When a robotic mower runs into a post or wall, its painted-look plastic nose needs a soft edge above the front bumper. A rounded ridge of 17 mm radius runs up the middle of the nose. From the point where the ridge's crest meets the bumper's top, the crest passes about 4 mm back at 37 mm up, 20 mm back at 78 mm up and 51 mm back at 107 mm up, where a badge begins. The bumper's top edge stands about 4 mm ahead of that first point, and its foot, 22 mm lower, about 6 mm. The mower weighs 16 kg and moves at 0.5 m/s; its floating shell gives way, and the push reaches about 260 N. Sun, rain and -10 to 50 °C act on it for years. Quantity: 2,000 a year.

The strip has to reach at least as far forward as the bumper and stay on a curved ridge. EPDM stands sun, ozone and frost without a coating.

The section is a round bead of 6 mm radius with its back hollowed to the ridge's 17 mm radius. It stands 6.3 mm proud of the crest, a little ahead of the bumper's top edge and level with the bumper's foot. A bead of 5.5 mm radius on the same centre line would fall almost 0.5 mm short of the foot. The hollow gives a bonding face about 11.7 mm wide that touches over its whole width.

A straight extrusion would be cheaper to tool, but it would try to straighten and pull at the bond near its ends. Moulded to the curve, the strip lies on the ridge without force. It is about 120 mm long: the lower end is cut level to sit on the bumper, and the upper end stops short of the badge. The bond needs no holes in the nose.

The model, in CadQuery:

```python
"""Nose strip. A rubber bead down the spine (the nose's ridge), from the badge to the bumper.

It is drawn in its place on the mower: x runs rearward from the drive axle, z up from the ground.
The ridge's crest meets the bumper's top at about x = -439, z = 144.
"""

import math
import cadquery as cq

FOOT_Z = 70  # height at which the hood's sections start
RIM_Z = 122
HOOD_LEAN = 0.05
HOOD = [(-240, 212, -436, 100, 2.5), (-233, 212, -434, 140, 2.5), (-226, 212, -430, 180, 2.5), (-218, 212, -415, 219, 2.6), (-209, 212, -379, 251, 2.8),
        (-197, 212, -322, 272, 3.0), (-178, 212, -252, 281, 3.2), (-147, 212, -180, 282, 3.5), (-100, 212, -108, 279, 4.1), (-35, 212, -35, 270, 5.2),
        (45, 212, 45, 256, 6.6), (125, 212, 125, 240, 8.0)]
SPINE_R, SPINE_H = 17, 5
STOP_X = -112
BUMPER_H, STRIP_R, STRIP_END_X = 22, 6, -391  # the bead's radius brings its front level with the bumper's foot, at x = -445


def block(x0, x1, y0, y1, z0, z1):
    return cq.Workplane("XY").box(x1 - x0, y1 - y0, z1 - z0, centered=False).translate((x0, y0, z0))


def hood_section(foot_x, half, crown_x, crown_z, fullness):
    points = []
    for k in range(25):
        c, s = math.cos(k * math.pi / 24), math.sin(k * math.pi / 24)
        r = (abs(c) ** fullness + abs(s) ** fullness) ** (-1 / fullness)
        points.append(cq.Vector(foot_x + (crown_x - foot_x) * r * s, half * r * c * (1 - HOOD_LEAN * r * s), FOOT_Z + (crown_z - FOOT_Z) * r * s))
    return cq.Wire.assembleEdges([cq.Edge.makeSpline(points, parameters=list(range(25)))])


def crown(depth, x0, x1):
    """The hood's middle line between two places along it, depth under the skin."""
    hood = cq.Solid.makeLoft([hood_section(*row) for row in HOOD])
    face = next(f for f in hood.Faces() if f.geomType() != "PLANE")
    u0, u1, v0, v1 = face._uvBounds()
    u = (u0 + u1) / 2
    way = depth * math.copysign(1, face.normalAt(u, (v0 + v1) / 2)[0].z)
    line = []
    for k in range(41):
        normal, point = face.normalAt(u, v0 + (v1 - v0) * k / 40)
        if x0 <= point.x <= x1:
            line.append(point - normal * way)
    return cq.Edge.makeSpline(line)


def bead(path, radius):
    start, along = path.positionAt(0), path.tangentAt(0)
    plane = cq.Plane(origin=start, xDir=cq.Vector(0, 1, 0).cross(along), normal=along)
    return cq.Workplane(plane).circle(radius).sweep(path)


def strip_line():
    return crown(-SPINE_H - 0.3, -500, STOP_X - 25)


strip = (
    bead(strip_line(), STRIP_R)
    .intersect(block(-500, STRIP_END_X, -20, 20, RIM_Z + BUMPER_H, 300))
    .cut(bead(crown(SPINE_R - SPINE_H, -500, STOP_X - 25), SPINE_R))
)

result = strip
```
